The elbow of a closed robot arm has a service mouth, through which a servo and its belt are reached. This part shuts it.

Datum: the elbow joint's axis where it meets the mouth's rim. x runs toward the forearm, z across, and h outward from the rim.
- The mouth runs from x = −140 to 114 mm and is up to about 140 mm wide.
- The corner beyond the line through (14, −104), (52, −42), (72, −28) and (150, −14) is closed already and must stay free.
- M5 threads lie in the rim at (−84, −38), (4, 46) and (27, −45).
- A sponge gasket, 1.5 mm thick when free, lies on the rim. 1 mm washers at the screws set its squeeze.
- Screw heads inside reach h = 13.6 mm, near x = 51.
- Outside limit: h = 30 mm.
- The arm is wiped with disinfectant. No screw head may stand proud.
- Ten a year.

The mouth has a free-form outline, and the cover should carry on the elbow's surface without a step. At ten a year a sand casting in A356 gives that shape from a simple pattern and core. Only the rim is milled, and the screw holes are counterbored.

The shell is about 4.5 mm thick, with at least 2° of draft on its sides and 1.1° on its two flat ends. Its crown is flat at h = 24 mm, so the inside lies at 19.5 mm and clears the screw heads by about 6 mm. Toward the tail the crown falls away in a sloping facet. A scoop with slanted walls leaves the closed corner free.

The rim is milled flat at h = 1 mm, so it lands on the washers while the sponge seals round it. Each screw has a boss that runs into the side wall, which avoids a loose pillar in the core. The heads sit in 12 mm counterbores at h = 12 mm, with 11 mm of metal under them.

The part in CadQuery (millimetres):

```python
"""Elbow cover. The origin lies on the elbow joint's axis, 56 inside the mouth's rim, and y points into the arm: h = -56 - y."""

import math
import cadquery as cq

CLEAR = {2.5: 2.9, 3: 3.4, 4: 4.5, 5: 5.5, 6: 6.6, 8: 9, 10: 11}  # ISO 273 clearance holes

STOCK = 2
GASKET = 1
SIDE = cq.Location(cq.Plane.XZ())
ELBOW_ROWS = [(-140, -38, 28, -38, 82, (5, 3.2), 0), (-100, -53, 38, -47, 86, (5, 3.2), 0), (-60, -72, 46, -54, 88, (5, 3.2), 0), (-15, -81, 62, -58, 88, (5, 3.2), 0),
              (35, -72, 70, -58, 88, (5, 3.2), 0), (85, -62, 71, -58, 86, (4.5, 3), 0), (114, -58, 67, -57, 82, (4, 2.6), 0)]
ELBOW_ENDS = dict(start=24, end=16, draft=2)
ELBOW_RIM, ELBOW_CROWN, ELBOW_WALL = -56, -80, 5
RIDGE, RIDGE_ANGLE, TAIL_SLOPE = (-80, -35), 48, 11
SCOOP = [(14, -104), (52, -42), (72, -28), (150, -14), (150, -104)]
ELBOW_SCREWS = [(-84, -38), (4, 46), (27, -45)]
ELBOW_SCREW_SEAT, ELBOW_BOSSES = -68, (-140, 100, -80)


def station(x, y0, y1, z0, z1, n, mid, slope):
    """The outline across X at x: y0 to y1 wide at height mid, z0 to z1 high. n: 2 an ellipse, 3 full, 6 nearly square; (above, below). Both halves lean in from mid by slope, the draft."""
    y, half, edges = (y0 + y1) / 2, (y1 - y0) / 2, []
    for high, power in zip((z1 - mid, z0 - mid), n):
        lean = min(slope * abs(high), 0.6 * half)
        turns = [k * math.pi / 400 for k in range(401)]
        rise = [abs(math.sin(t)) ** (2 / power) if 0 < k < 400 else 0 for k, t in enumerate(turns)]
        fine = [cq.Vector(x, y + (half - lean * r) * math.copysign(abs(math.cos(t)) ** (2 / power), math.cos(t)), mid + high * r) for t, r in zip(turns, rise)]
        run = [0]
        for a, b in zip(fine, fine[1:]):
            run.append(run[-1] + (b - a).Length)
        points = [fine[0]]
        for k in range(1, 12):
            s = run[-1] * k / 12
            i = sum(r <= s for r in run) - 1
            points.append(fine[i] + (fine[i + 1] - fine[i]) * ((s - run[i]) / (run[i + 1] - run[i])))
        points.append(fine[-1])
        ways = [cq.Vector(0, -lean, way * high).normalized() * (run[-1] / 12) for way in (1, -1)]
        edges.append(cq.Edge.makeSpline(points, ways, parameters=list(range(13)), scale=False))
    return cq.Wire.assembleEdges(edges)


def rounded(s, after, depth):
    """Rows that close the end s over depth: flat, with an edge of that radius."""
    x, n, mid, out = s[0], *s[5:], []
    for f in (0.12, 0.2, 0.3, 0.4, 0.5, 0.6, 0.7, 0.8, 0.87, 0.93, 0.97, 0.99, 1):
        inward = depth * (1 - math.sqrt(1 - f * f))
        taper = inward / (after[0] - x)
        y0, y1, z0, z1 = (a + (b - a) * taper for a, b in zip(s[1:5], after[1:5]))
        edge = abs(depth) * (1 - f)
        out.append((x + inward, y0 + edge, y1 - edge, z0 + edge, z1 - edge, n, mid))
    return out


def even(rows, step):
    """Rows at even steps, on curves that pass through the given ones and never overshoot them: a loft through uneven sections bulges."""
    flat = [(*r[:5], *r[5], r[6]) for r in rows]
    steps = [math.hypot(b[0] - a[0], max(abs(v - u) for u, v in zip(a[1:5], b[1:5]))) for a, b in zip(flat, flat[1:])]
    rates = [[(v - u) / h for u, v in zip(a, b)] for a, b, h in zip(flat, flat[1:], steps)]
    slopes = [rates[0], *([2 * p * q / (p + q) if p * q > 0 else 0 for p, q in zip(a, b)] for a, b in zip(rates, rates[1:])), rates[-1]]
    out, count = [], min(max(round(sum(steps) / step), 20), 48)
    for i in range(count):
        s, k = i * sum(steps) / (count - 1), 0
        while k < len(steps) - 1 and s > steps[k]:
            s, k = s - steps[k], k + 1
        t, h = s / steps[k], steps[k]
        r = [(1 + 2 * t) * (1 - t) ** 2 * a + t * (1 - t) ** 2 * h * p + t * t * (3 - 2 * t) * b + t * t * (t - 1) * h * q for a, b, p, q in zip(flat[k], flat[k + 1], slopes[k], slopes[k + 1])]
        out.append((*r[:5], (r[5], r[6]), r[7]))
    return out


def laid(rows, wall, start, end):
    if wall:
        slope = lambda k, i: (rows[min(k + 1, len(rows) - 1)][i] - rows[max(k - 1, 0)][i]) / (rows[min(k + 1, len(rows) - 1)][0] - rows[max(k - 1, 0)][0])
        rows = [(r[0], *(r[i] + wall * math.hypot(1, slope(k, i)) * (1 if i % 2 else -1) for i in range(1, 5)), *r[5:]) for k, r in enumerate(rows)]
    for way, depth in ((1, start), (-1, end)):
        first, rest = (rows[0], rows[1:]) if way > 0 else (rows[-1], rows[-2::-1])
        first = (first[0] + way * wall, *first[1:])
        rows = (rounded(first, rest[0], way * max(depth - wall, 1)) + rest)[::way]
    return even(rows, 7)


def body(rows, wall, start, end, draft):
    """A smooth solid along X through rows (x, y0, y1, z0, z1, n, mid), laid on its side.
    start, end: the edge radius of the flat that closes that end inside the first or last x; the next row lies further in than that.
    With wall: the room inside."""
    rows = laid(rows, wall, start, end)
    near = [(rows[max(k - 1, 0)], rows[min(k + 1, len(rows) - 1)]) for k in range(len(rows))]
    steep = [min(math.hypot(1, max(abs(b[1] - a[1]), abs(b[2] - a[2])) / (b[0] - a[0])), 4) for a, b in near]
    outlines = [station(*r, math.tan(math.radians(draft)) * s).moved(SIDE) for r, s in zip(rows, steep)]
    return cq.Workplane(obj=cq.Solid.makeLoft(outlines))


def block(x, y, z):
    """A box between pairs of coordinates."""
    return cq.Workplane().box(abs(x[1] - x[0]), abs(y[1] - y[0]), abs(z[1] - z[0])).translate((sum(x) / 2, sum(y) / 2, sum(z) / 2))


def holes(y, d, depth):
    """The screws' holes, from y outwards."""
    return cq.Workplane("XZ", origin=(0, y, 0)).pushPoints(ELBOW_SCREWS).circle(d / 2).extrude(depth)


def boss(x, y, z, angle, d, high):
    """Keeps a core off a screw boss, which runs its way into the wall."""
    way = (math.cos(math.radians(angle)), 0, math.sin(math.radians(angle)))
    wide = d + 0.06 * high
    return (
        cq.Workplane(cq.Plane((x, y, z), way, (0, -1, 0)))
        .center(d, 0)
        .slot2D(2 * d + d, d)
        .workplane(offset=high)
        .slot2D(2 * d + wide, wide)
        .loft()
    )


def elbow_body(wall=0):
    shape = body(ELBOW_ROWS, wall, **ELBOW_ENDS)
    for x, way in ((ELBOW_ROWS[0][0], -1), (ELBOW_ROWS[-1][0], 1)):  # draft on the flat ends
        for lean in (-0.02, 0.02):
            plane = cq.Plane((x - way * (wall + 0.1), 0, 0), xDir=(0, 0, 1), normal=(way, lean, 0))
            shape = shape.cut(cq.Workplane(plane).rect(400, 400).extrude(50))
    return shape


def scoop(grown, y0, y1, flare=0):
    """What the cover leaves free over the closed corner, from y0 out to y1."""
    outlines = [cq.Wire.makePolygon([cq.Vector(x - 0.7 * g, y, z + g) for x, z in SCOOP], close=True) for y, g in ((y0, grown), (y1, grown + flare))]
    return cq.Workplane(obj=cq.Solid.makeLoft(outlines, True))


def crowned(wall):
    """The elbow's body under the cover's crown and tail facet."""
    crown = ELBOW_CROWN + wall
    facet = (
        block((-200, 200), (-60, 0), (-30, 200))
        .rotate((0, 0, 0), (1, 0, 0), -TAIL_SLOPE)
        .rotate((0, 0, 0), (0, 1, 0), -RIDGE_ANGLE)
        .translate((RIDGE[0], crown, RIDGE[1]))
    )
    return elbow_body(wall).cut(block((-200, 200), (crown, -120), (-120, 120))).cut(facet)


CAST_RIM = ELBOW_RIM - GASKET + STOCK  # of the elbow's cover


def elbow_cover_core():
    room = (
        crowned(ELBOW_WALL - 0.5)
        .cut(block((-200, 200), (CAST_RIM + 1, 120), (-120, 120)))
        .cut(scoop(5, CAST_RIM + 2, ELBOW_CROWN - 2, 8))
    )
    for (x, z), angle in zip(ELBOW_SCREWS, ELBOW_BOSSES):
        room = room.cut(boss(x, CAST_RIM + 2, z, angle, 20, 32))
    return room


def elbow_cover_skin():
    return (
        crowned(0)
        .cut(block((-200, 200), (CAST_RIM, 120), (-120, 120)))
        .cut(scoop(0, CAST_RIM + 2, ELBOW_CROWN - 2, 8))
    )


def make_elbow_cover():
    return (
        elbow_cover_skin()
        .cut(elbow_cover_core())
        .cut(block((-200, 200), (ELBOW_RIM - GASKET, 0), (-120, 120)))
        .cut(holes(ELBOW_SCREW_SEAT, 12, 20))
        .cut(holes(ELBOW_SCREW_SEAT + 20, CLEAR[5], 20))
    )


result = make_elbow_cover()
```
